- Two of these legs, one turned by 180° to the other, hold a connector panel above a robot's elbow motor. 2,000 a year.
- Datum: the elbow axis, and the frame's bosses at z = 0. Each leg has two M4 threads there, at x = ±9, y = 53.
- The panel's underside is at z = 167.5. Its M4 screws come from above at x = ±19, y = 28.
- The motor between the legs is 60 mm square and reaches z = 77. The frame's wall is at radius 61.9.
- One leg carries a circuit board on four clinched M3 standoffs, which need 4.2 mm holes at x = ±17, z = 95 and 143. The other takes an M4 earth screw at x = 0, z = 99.
- A hand may pull the cable conduit sideways with 100 N, 205 mm above the feet. The legs share it.

The pull settles material and thickness. If the panel added no stiffness, each leg would bend under 50 N at 205 mm. The foot is 30 mm wide, or 21 mm between and beside its two screw holes. In 4 mm sheet that gives at most 10,250 / (21 x 4² / 6) = 183 MPa, against a yield of 235 MPa for S235. In 3 mm it would be 325 MPa, and the foot would stay bent.

The leg is one strip, cut by laser and bent twice: a foot turned outward to the bosses, an upright, and a lip turned inward under the panel. The upright's inner face is 37 mm from the axis, 7 mm clear of the motor's side. It widens from 30 to 52 mm above the foot, which makes room for the board's holes and the panel's screws.

The lip is tapped M4, so the panel goes on from above without nuts. Both legs have the board's and the earth screw's holes, so there is one piece to make and stock. Zinc plating keeps the earth contact bare.

The part in build123d (millimetres):

```python
"""Panel leg. The elbow axis is x = y = 0; the frame's bosses, the brief's z = 0, are at z = 36 here."""

from build123d import *

CLEAR = {3: 3.4, 4: 4.5, 5: 5.5, 6: 6.6, 8: 9, 10: 10.5}


def grid(xs, ys):
    return [(x, y) for x in xs for y in ys]


def both(v):
    return -v, v


BOARD_HOLES = grid(both(24), both(17))
SPACER_D = 4.2
SHELF_Z = 36
LEG_SCREWS, LEG_Y, LEG_W, FOOT_PLATE_W, LEG_TOE, LEG_LIP = grid(both(9), both(53)), 39, 52, 30, 59, 21
LEG_T, LEG_EARTH = 4, (0, 135)  # legs and user panel bear a pull on the conduit; the earth screw is at (x, z)
BRAKE_BOARD_Z = 155
PANEL_Z = 203.5
PANEL_SCREWS = grid(both(19), both(28))


def shape(points, plane=Plane.XY, r=0):
    """A polygon, with its corners rounded."""
    with BuildSketch(plane) as s:
        with BuildLine():
            Polyline(points, close=True)
        make_face()
        if r:
            fillet(s.vertices(), r)
    return s.sketch


def discs(d, places, plane=Plane.XY):
    with BuildSketch(plane) as s, Locations(*places):
        Circle(d / 2)
    return s.sketch


def folded(path, t, plane, r=None):
    """The edge of a sheet that is bent along this middle line; the inside radius is its thickness unless given."""
    with BuildSketch(plane) as s:
        with BuildLine():
            FilletPolyline(path, radius=(r or t) + t / 2)
        trace(line_width=t)
    return s.sketch


def rod(d, z0, z1, places=((0, 0),), plane=Plane.XY, mode=Mode.ADD):
    extrude(discs(d, places, plane.offset(z0)), z1 - z0, dir=plane.z_dir, mode=mode)


def bore(d, z0, z1, places=((0, 0),), plane=Plane.XY):
    rod(d, z0, z1, places, plane, Mode.SUBTRACT)


ACROSS = Plane((0, 0, 0), (1, 0, 0), (0, -1, 0))  # places are (x, z); depth runs toward -y
ALONG = Plane.YZ  # places are (y, z); depth runs toward +x


def leg_path():
    foot, top = SHELF_Z + LEG_T / 2, PANEL_Z - LEG_T / 2
    return [(LEG_TOE, foot), (LEG_Y, foot), (LEG_Y, top), (LEG_LIP, top)]


BRAKE_BOARD_SCREWS = [(w, BRAKE_BOARD_Z + l) for l, w in BOARD_HOLES]

narrow, wide, knee = FOOT_PLATE_W / 2, LEG_W / 2, (SHELF_Z + 30, SHELF_Z + 70)
half = [(narrow, 0), (narrow, knee[0]), (wide, knee[1]), (wide, PANEL_Z + 1)]
with BuildPart() as p:
    extrude(folded(leg_path(), LEG_T, ALONG), wide, both=True)
    extrude(shape(half + [(-x, z) for x, z in half[::-1]], ACROSS), 2 * LEG_TOE, both=True, mode=Mode.INTERSECT)
    bore(CLEAR[4], SHELF_Z, SHELF_Z + LEG_T, [s for s in LEG_SCREWS if s[1] > 0])
    bore(4, PANEL_Z - LEG_T, PANEL_Z, [s for s in PANEL_SCREWS if s[1] > 0])
    bore(SPACER_D, 0, -LEG_TOE, BRAKE_BOARD_SCREWS, ACROSS)
    bore(4, 0, -LEG_TOE, [LEG_EARTH], ACROSS)

result = p.part
```
